Angle sensors on a robot's joints each read a small round magnet, 6 mm in diameter and 3 mm thick, that turns with a steel shaft; this part carries the magnet on the shaft's end. The shaft has a central hole of 6.1 mm, 9 mm deep, in a flat seat, which on some shafts lies in an 18 mm recess. From that seat the sensor's face is 7 mm away, the magnet must stop 1 mm short of it, and at least 3 mm must separate the magnet from any steel. There is no load beyond vibration, and 90 are needed a year.

Steel near the magnet would draw off its field, so the holder has to be non-magnetic and act as a spacer. Aluminium 6061 does both and turns quickly from bar in one chucking.

The heights follow from the seat: 7 mm to the sensor less the 1 mm gap gives a head 6 mm high. The magnet lies flush in a pocket 3 mm deep, which leaves 3 mm of aluminium between it and the shaft. The head is 10 mm in diameter. That gives a wall of about 2 mm round the 6.1 mm pocket, and 4 mm of air in the 18 mm recess.

The stem is 6 mm in diameter and 8 mm long. In its hole it has 0.1 mm of play and 1 mm at the bottom for adhesive. Magnet and stem are both glued, since there is no load that would call for a thread.

The model, in OpenSCAD:

```openscad
// Magnet holder. It keeps an encoder's magnet away from the steel of its shaft.

$fn = 96;

LEAD_IN = 0.5;
MAGNET = [6, 3];         // diameter, length
HOLDER_STEM = [6, 8];
HOLDER_HEAD = [10, 6];
eps = 0.01;

// Half the section of the turned piece along Z; outside corners get a lead-in.
module half_section() {
    stem_r = HOLDER_STEM[0] / 2;
    head_r = HOLDER_HEAD[0] / 2;
    bottom = -HOLDER_STEM[1];
    top = HOLDER_HEAD[1];

    polygon([
        [0, bottom],
        [stem_r - LEAD_IN, bottom],
        [stem_r, bottom + LEAD_IN],
        [stem_r, 0],
        [head_r - LEAD_IN, 0],
        [head_r, LEAD_IN],
        [head_r, top - LEAD_IN],
        [head_r - LEAD_IN, top],
        [0, top]
    ]);
}

module holder() {
    difference() {
        rotate_extrude() half_section();
        translate([0, 0, HOLDER_HEAD[1] - MAGNET[1]])
            cylinder(d = MAGNET[0] + 0.1, h = MAGNET[1] + eps);
    }
}

holder();
```
